Job: close the outer end of a pulley block, to keep fingers and loose screws out of a running belt. The block's end face is 45 mm wide and 52 mm high. Measured from its bottom edge and centreline, it has a pulley opening 20 wide and 30 high, centred 28.5 up, with 5.5 mm corners, and below that an open pocket 27 wide and 12 high. Four M4 threads, 9.5 mm deep, are at ±17.3, at heights of 5 and 48 mm.

The pulley's flanges stay 8.5 mm inside the face. The cover carries no working load, but it is the outermost point of the slide and gets knocked when people carry it. Screw heads should not take those knocks. Technicians remove it to look at the belt, so it should find its own place again. There should be room for a small label. We need 1,200 a year.

A knock should land on solid metal rather than on a screw. The cover is therefore a crowned piece of 6061, milled to 45 x 52 mm, 7.5 mm thick in the middle and 3 mm at top and bottom.

Its corners are cut down to 2 mm seats for the M4 screws. A 4 mm cap head on such a seat reaches 6 mm, which is 1.5 mm below the crown, so a flat surface that comes square-on meets the crown first; a tilted one or a sharp corner can still reach a head. A 10 mm screw then has 8 mm of thread in the block.

On the back, a spigot of 19.8 x 29.8 mm enters the pulley opening with 0.1 mm of play a side and puts the cover back in place. It is 1.5 mm high, so it stays 7 mm away from the flanges. The flat back also covers the lower pocket. A slot of 28 x 6 mm, 1.6 deep, takes the label at the height of the pulley's axis.

The part in CadQuery (millimetres):

```python
"""End cover. x = 0 lies on the block."""

import cadquery as cq

SIDES = (-1, 1)
EDGE = 0.4  # broken edges
PLAY = 0.1  # a side, round a spigot
CLEARANCE = {3: 3.4, 4: 4.5, 5: 5.5, 6: 6.6}
WIDTH = 45
SHAFT_Z = 28.5
BLOCK_H = 52
CHAMBER_W, CHAMBER_Z0, CHAMBER_Z1, CHAMBER_R = 20, 13.5, 43.5, 5.5  # centred on the shaft: the belt meets a flange before a corner
COVER_T, COVER_RIM_T, COVER_SEAT_T = 7.5, 3, 2
COVER_SCREW_Y, COVER_SCREW_Z = 17.3, (5, 48)
COVER_M = 4
COVER_NOTCH, COVER_NOTCH_R = 10.5, 4.5
BADGE_L, BADGE_W, BADGE_DEPTH = 28, 6, 1.6
SPIGOT_H = 1.5
COVER_SCREWS = [(side * COVER_SCREW_Y, z) for side in SIDES for z in COVER_SCREW_Z]


cover = (
    cq.Workplane("XZ")
    .moveTo(COVER_RIM_T, BLOCK_H)
    .lineTo(0, BLOCK_H)
    .lineTo(0, 0)
    .lineTo(COVER_RIM_T, 0)
    .threePointArc((COVER_T, BLOCK_H / 2), (COVER_RIM_T, BLOCK_H))
    .close()
    .extrude(WIDTH / 2, both=True)
    .faces("<X")
    .edges()
    .chamfer(EDGE)
)

spigot = (
    cq.Workplane("YZ", origin=(0, 0, (CHAMBER_Z0 + CHAMBER_Z1) / 2))
    .rect(CHAMBER_W - 2 * PLAY, CHAMBER_Z1 - CHAMBER_Z0 - 2 * PLAY)
    .extrude(-SPIGOT_H)
    .edges("|X")
    .fillet(CHAMBER_R - PLAY)
    .faces("<X")
    .edges()
    .chamfer(EDGE)
)

notches = (
    cq.Workplane("YZ", origin=(COVER_SEAT_T, 0, BLOCK_H / 2))
    .rarray(WIDTH, BLOCK_H, 2, 2)
    .rect(2 * COVER_NOTCH, 2 * COVER_NOTCH)
    .extrude(COVER_T)
    .edges("|X")
    .fillet(COVER_NOTCH_R)
)

badge = (
    cq.Workplane("YZ", origin=(COVER_T - BADGE_DEPTH, 0, SHAFT_Z))
    .slot2D(BADGE_L, BADGE_W)
    .extrude(COVER_T)
)

screws = (
    cq.Workplane("YZ")
    .pushPoints(COVER_SCREWS)
    .circle(CLEARANCE[COVER_M] / 2)
    .extrude(COVER_SEAT_T)
)

result = cover.union(spigot).cut(notches).cut(badge).cut(screws)
```
